- The wearer stops a hip exoskeleton by pressing this part. It must be found by touch and at a glance on a champagne-coloured aluminium housing.
- Datum: the housing's outer face; depths go inward.
- Opening: 19.3 × 11.3 mm with round ends, down to a shoulder at 1.4 mm. Below it the room is 20.5 × 12.5 mm.
- A soft sealing membrane lies at 2.6 mm. Under it, at 3.0 mm and in the middle of the opening, is the tip, 2 mm wide, of the plunger of a small switch that needs 5 N.
- Travel: 0.35 mm. Only the middle of the membrane may be pressed.
- It must not fall out, and should stay proud of the face when pressed.
- Rain, sweat and knocks.
- 1,000 a year, with no budget for a mould.

It is milled from 6061 from both sides, which needs no mould, and anodised in copper colour so that it stands out from the housing.

The body is 19 × 11 mm and has 0.15 mm of play all round in its opening. It stands 0.8 mm proud, so after 0.35 mm of travel in the middle a finger still feels 0.45 mm of it. A 0.5 mm bevel breaks the top edge.

A flange 0.6 mm wide and 0.4 mm thick sits behind the housing's shoulder and keeps the button in. It goes in from inside.

Underneath, a 3 mm pip, 0.8 mm high, rests on the membrane over the switch. It puts the finger's force in the middle. It also holds the flange 0.8 mm off the membrane, so that 0.45 mm remains when the button is fully pressed in the middle.

A press at one end sets these heights: the button tips about the far end of its flange, 11.1 mm from the plunger's near edge, and the near end sinks 0.35 × 20.2 / 11.1 = 0.64 mm. That leaves 0.16 mm under it, where a flange only 0.6 mm off the membrane would come down on it. The top there sinks 0.35 × 19.1 / 11.1 = 0.6 mm at its bevel and stays 0.2 mm proud, where a body that stood only 0.6 mm proud would end flush with the housing.

The model, in OpenSCAD:

```openscad
// Button. Z points out of the housing, whose outer face is Z = 35; the opening's middle is X = Y = 0.

$fn = 96;

FACE_Z = 35;
PART_ROOM_Z = 32.4;
BUTTON_SIZE = [19, 11];
BUTTON_PROUD = 0.8;  // an end sinks 0.6 when pressed
BUTTON_BEVEL = 0.5;
BUTTON_FLANGE = 0.6;
BUTTON_FLANGE_Z = 33.2;  // clears the membrane when one end is pressed
BUTTON_SEAT_Z = 33.6;
BUTTON_PIP_D = 3;

// Slot-shaped plate with round ends; size is overall, bevel is on the top edge.
module slot(size, height, bevel = 0) {
    hull()
        for (side = [-1, 1])
            translate([side * (size[0] - size[1]) / 2, 0, 0]) {
                cylinder(h = height - bevel, d = size[1]);
                cylinder(h = height, d = size[1] - 2 * bevel);
            }
}

module button() {
    translate([0, 0, BUTTON_FLANGE_Z]) {
        slot(BUTTON_SIZE, FACE_Z + BUTTON_PROUD - BUTTON_FLANGE_Z, BUTTON_BEVEL);
        slot([for (size = BUTTON_SIZE) size + 2 * BUTTON_FLANGE], BUTTON_SEAT_Z - BUTTON_FLANGE_Z);
    }
    // The pip runs up into the flange.
    translate([0, 0, PART_ROOM_Z])
        cylinder(h = BUTTON_SEAT_Z - PART_ROOM_Z, d = BUTTON_PIP_D);
}

button();
```
